A round subsea housing, 273.05 mm in diameter and about 45 kg, rests in two open cradles. Each cradle needs a hold-down over the top.

Taken from the housing's axis:

- A rubber band on the housing, 4 mm thick when free, should be held to a gap of 3.2 mm all round the upper half.
- The cradle offers two flat steel seats, 119 mm below the axis and 19 mm wide, reaching from 73 to 181 mm on each side.
- Each seat has an M8 thread, 18 mm deep, at 164 mm.
- It must come off on deck with a hex key, many times, without its coating being lost.
- Launching doubles the housing's weight. Immersed in seawater.
- We need four a year.

Repeated removal would chip paint, so I use bare 316 stainless. The strap is a 3.04 mm strip, cut by laser, folded at the feet and rolled over the top.

Its inner radius is 139.7 mm: the housing plus 3.2 mm of squeezed rubber. Below the axis the legs run straight down, so the strap lifts off with each leg sprung only 0.8 mm by the rubber. The feet turn outward with a 4 mm inside bend and end at 181 mm. That keeps the screw about 17 mm from both the bend and the end, with space for its head.

The width is 19.05 mm, as wide as the seat. A quarter of the doubled weight, 220 N, pulls in each leg, 16 mm from the screw's head, and would bend a bare foot at about 120 MPa. The squeeze of the rubber adds far more. It is squeezed by a fifth, so even a soft grade of 2 MPa presses with 0.4 MPa and pulls 0.4 × 19.05 × 139.7 = 1060 N in each leg. That alone would bend a bare foot at about 580 MPa, and 316 yields at about 205 MPa: the feet would bend up and the gap would open.

So each foot has a block of 316 on top, 10 mm thick, 19 mm wide and 38 mm long, welded to the foot and to the leg. The seams at its sides are dressed flush, as the seat is no wider, and all seams are pickled, as heat tint would let them rust in seawater. Its lower inner corner is cut back 5 mm to clear the 4 mm bend, and it is drilled 9 mm in line with the foot, for M8 x 25 screws, which reach 12 mm into the thread. The block alone carries both pulls, 1280 N, at about 65 MPa. Stiffer rubber pulls harder, so the feet are still to be tested.

The long edges are chamfered 0.5 mm, and so are those across the ends of the feet, as hands meet them.

The part in FreeCAD (millimetres):

```python
"""Control strap."""

import math
import FreeCAD as App
import Part
from FreeCAD import Vector

SHEET = 3.04
PLATE_19 = 19.05
GASKET = 3.2
EDGE_BREAK = 0.5
CLEAR = {3: 3.4, 4: 4.5, 6: 6.6, 8: 9, 10: 11, 12: 13.5, 16: 17.5}  # ISO 273, medium
BOTTLE_D = 273.05
SADDLE_DROP = 0.85
LINER_T = GASKET
STRAP_FOOT = 34
STRAP_BEND = 4
FOOT_BLOCK = 10  # the thickness of the block that is welded on each foot and to its leg
BLOCK_CUT = 5  # off the block's lower inner corner, to clear the bend
Y = Vector(0, 1, 0)
Z = Vector(0, 0, 1)
BOTH = (-1, 1)


def plate(edges):
    """A plate of this outline, its edges in order, that lies evenly about z = 0."""
    face = Part.Face(Part.Wire(edges))
    face.translate(Z * (-PLATE_19 / 2))
    return face.extrude(Z * PLATE_19)


def lines(*points):
    """The straight edges that join these points."""
    return Part.makePolygon([Vector(x, y, 0) for x, y in points]).Edges


def arc(*points):
    """The arc through these three points."""
    return Part.Arc(*[Vector(x, y, 0) for x, y in points]).toShape()


def break_edges(plate):
    """Chamfers the outline of the plate, on both faces, but not the small gaps at the bends."""
    edges = [
        edge
        for face in plate.Faces
        if abs(abs(face.CenterOfMass.z) - PLATE_19 / 2) < 1e-6
        for edge in face.OuterWire.Edges
    ]
    return plate.makeChamfer(EDGE_BREAK, edges)


def strap_sizes(bottle_d):
    """The strap's inner radius, the saddle's top below the bottle's axis, and the screws' distance from it."""
    r = bottle_d / 2 + LINER_T
    return r, round(SADDLE_DROP * r), round(r + SHEET + STRAP_BEND + STRAP_FOOT / 2)


def strap_blank(bottle_d):
    r, drop, screw = strap_sizes(bottle_d)
    outer, foot, bend = r + SHEET, SHEET - drop, STRAP_BEND + SHEET
    end, top = screw + STRAP_FOOT / 2, foot + FOOT_BLOCK
    sag = 1 - math.sqrt(0.5)  # from a bend's corner to the middle of its arc, for a radius of 1

    sides = []
    cutters = []
    for way in BOTH:
        # down the leg's inner face, round the foot and its block, and up the outer face
        side = lines((way * r, 0), (way * r, bend - drop))
        side.append(arc(
            (way * r, bend - drop),
            (way * (r + sag * bend), sag * bend - drop),
            (way * (r + bend), -drop),
        ))
        side += lines(
            (way * (r + bend), -drop),
            (way * (end - EDGE_BREAK), -drop),  # the ends of the feet
            (way * end, EDGE_BREAK - drop),
            (way * end, top - EDGE_BREAK),
            (way * (end - EDGE_BREAK), top),
            (way * outer, top),
            (way * outer, 0),
        )
        sides.append(side)

        # the gap between the bend and the block
        gap = [arc(
            (way * outer, foot + STRAP_BEND),
            (way * (outer + sag * STRAP_BEND), foot + sag * STRAP_BEND),
            (way * (outer + STRAP_BEND), foot),
        )]
        gap += lines(
            (way * (outer + STRAP_BEND), foot),
            (way * (outer + BLOCK_CUT), foot),
            (way * outer, foot + BLOCK_CUT),
            (way * outer, foot + STRAP_BEND),
        )
        cutters.append(plate(gap))

        # the screw's hole, through the block and the foot
        cutters.append(Part.makeCylinder(
            CLEAR[8] / 2, FOOT_BLOCK + SHEET + 2, Vector(way * screw, top + 1, 0), -Y
        ))

    left, right = sides
    inner_arc, outer_arc = [arc((radius, 0), (0, radius), (-radius, 0)) for radius in (r, outer)]
    outline = [inner_arc, *right, outer_arc, *reversed(left)]
    return plate(outline).cut(cutters)


result = break_edges(strap_blank(BOTTLE_D))
Part.show(result)
```
